The dust bin of a robot vacuum lifts out of a well. Air enters and leaves it through ports in its front and rear walls, and the joints must not leak.

- Each port is 64 × 10 with corners of radius 2, in flat faces.
- The gap to be sealed is 1.5 mm, both between bin and well and between well and air duct.
- The faces lean 8° from upright, so the gap opens as the bin is lifted.
- Only its own weight, about 1.5 N, holds the bin down. Two of these seals push against it.
- Suction up to 0.01 bar; dry dust; the bin is taken out after most runs.
- Four in each robot, 200,000 a year.

The seal must not lift the bin. On faces that lean 8 degrees, two seals stay below the bin's weight if each pushes with less than 1.5 / (2 × sin 8°) = 5.4 N.

That calls for soft foam and little area. The gasket is a ring only 2.5 mm wide round the port, 69 × 15 mm outside, with 381 mm² of face. The foam may then push back with up to 14 kPa. It is 2 mm thick, so the 1.5 mm gap squeezes it by a quarter, which leaves something for uneven walls.

The foam is closed-cell: EPDM sponge of the softest grade, ordered to push back with less than 14 kPa when squeezed by a quarter. Open-cell foam squeezed by only a quarter lets air through its cells: with a permeability of about 10⁻¹⁰ m², as fine foam has, 0.01 bar would drive roughly 0.5 l/s through each ring.

Sponge rubber drags on the bin, so the last few millimetres down take a light press by hand: at a friction of 0.5, up to 2 × 5.3 × (sin 8° + 0.5 × cos 8°) − 1.5 = 5.2 N. Once the bin is down, the same drag helps to keep it there.

Because the gap opens on lifting, the bin is clear of the foam after 0.5 / tan 8° = 3.6 mm. The foam is scrubbed only that far, under a falling push, and an adhesive back is enough to hold it. Die-cutting from sheet suits a flat ring, and one shape serves all four joints.

The part in CadQuery (millimetres):

```python
"""Port gasket. Soft closed-cell EPDM sponge, under 14 kPa when squeezed by a quarter; open cells would leak."""

import cadquery as cq

PORT_W = 64
PORT_H = 10
GASKET_T = 2
GASKET_W = 2.5

port = cq.Workplane("XY").rect(PORT_W, PORT_H).extrude(GASKET_T).edges("|Z").fillet(2)

result = (
    cq.Workplane("XY")
    .rect(PORT_W + 2 * GASKET_W, PORT_H + 2 * GASKET_W)
    .extrude(GASKET_T)
    .edges("|Z")
    .fillet(2 + GASKET_W)
    .cut(port)
)
```
